On the robot's control side, a dark acrylic inset sits flush in the white side panel. The operator wants a light field on it for his asset label, which is 45 × 16 mm and must be readable from a standing position.

The inset is 95.8 × 35.8 mm, with 2.9 mm corners. Nothing can be fixed from behind it, and it must not be drilled. The bumper's face is 4 mm further out than the inset, and the new piece must stay inside that, so that door frames touch the bumper first. There is no load beyond wiping and the odd scrape. We need 200 a year and want no tooling for them.

A label needs a flat, light patch and nothing more, so this is a plain plate: 52 × 22 mm, which leaves 3 mm or more round the label. Placed against the inset's upper edge, it is easier to read from above.

It is 2 mm thick and so stays 2 mm inside the bumper's face. The corners have 3 mm radii, close to the inset's own.

ABS sheet is cut to the outline on a CNC router and painted white like the panel around it. A laser would melt the edge, and ABS gives off hydrogen cyanide as it burns. It is bonded flat to the acrylic, which needs no hole. At 200 a year the router's cutting file is all the tooling.

The model, in CadQuery:

```python
"""Service cover."""

import cadquery as cq

SERVICE_COVER = (52, 22, 3)
SERVICE_COVER_T = 2

width, height, radius = SERVICE_COVER

result = (
    cq.Workplane("XY")
    .rect(width, height)
    .extrude(SERVICE_COVER_T)
    .edges("|Z")
    .fillet(radius)
)
```
